Five equal wires, 56 mm apart, form the floor of a crate rack low down in a shopping cart. Each hinges at its rear end, so that a hand can lift the rack by up to 31° and let it drop.

From the hinge rod's axis:

- the rod is 6 mm thick and fixed to the cart;
- an 8 mm support bar crosses below, centred 225 mm ahead and 27.2 mm down;
- a 6 mm rest, welded under the wires, sits 580 mm ahead and 68 mm down;
- a 6 mm lip rod is welded on top, 612 mm along the wire;
- the cart's front tube begins 642 mm ahead.

A 25 kg crate may stand on the front bay alone, 50 N on each wire. Rain and dirt reach the hinge. The yearly need is 100,000.

The front bay is the long one: 355 mm from support bar to rest. With 50 N spread over it, the moment is 50 × 355 / 8 = 2.2 Nm. That is 181 MPa in 5 mm wire. A 4 mm wire would reach 353 MPa. A crate set down suddenly doubles that, past the 500 MPa yield of hard-drawn C9D, so I take 5 mm.

At 100,000 a year, a separate hinge piece would be a waste. The wire's rear end is curled into an eye instead. It passes over the rod, round behind it and back underneath, then turns up and closes to less than the rod's thickness. The inside leaves 0.3 mm of play round the rod, so that dirt and plating don't jam it.

From the eye the wire runs dead straight for 614 mm, 2 mm past the lip rod's centre, for a full weld at the crossing. It stays about 30 mm short of the front tube. Fingers that lift the rack by its lip can meet the front ends, where a square cut would leave a sharp edge. Both ends of each wire therefore have a 0.5 mm chamfer. At the front, 1.5 mm of wire keeps its full thickness past the lip rod's centre. The wire is plated after welding.

The model, in CadQuery:

```python
"""Rack wire. The origin lies on the hinge rod's axis; x runs along the wire, which in the cart falls 6.7° toward the front."""

import math

import cadquery as cq

MEDIUM = 5
ROD = 6
OVERRUN = 2
EYE_PLAY = 0.3
EYE_SLOT = 1
EYE_CLOSING = 60
EYE_TAIL = 4
RACK_LENGTH = 612
END_CHAMFER = 0.5  # fingers meet the front end under the lip
EYE = (ROD + MEDIUM) / 2 + EYE_PLAY


def rack_wire_path():
    half = math.radians(EYE_CLOSING / 2)
    closing = math.radians(EYE_CLOSING)
    return (
        cq.Workplane("XZ")
        .moveTo(RACK_LENGTH + OVERRUN, EYE)
        .lineTo(0, EYE)
        # A hook over the y axis; its tail is bent in to close it.
        .threePointArc((-EYE, 0), (0, -EYE))
        .lineTo(EYE_SLOT, -EYE)
        .threePointArc(
            (EYE_SLOT + EYE * math.sin(half), -EYE * math.cos(half)),
            (EYE_SLOT + EYE * math.sin(closing), -EYE * math.cos(closing)),
        )
        .polarLine(EYE_TAIL, EYE_CLOSING)
    )


path = rack_wire_path()
d = MEDIUM

wire = (
    cq.Workplane("YZ", origin=(RACK_LENGTH + OVERRUN, 0, EYE))
    .circle(d / 2)
    .sweep(path)
    .faces("%PLANE")
    .edges()
    .chamfer(END_CHAMFER)
)

result = wire
```
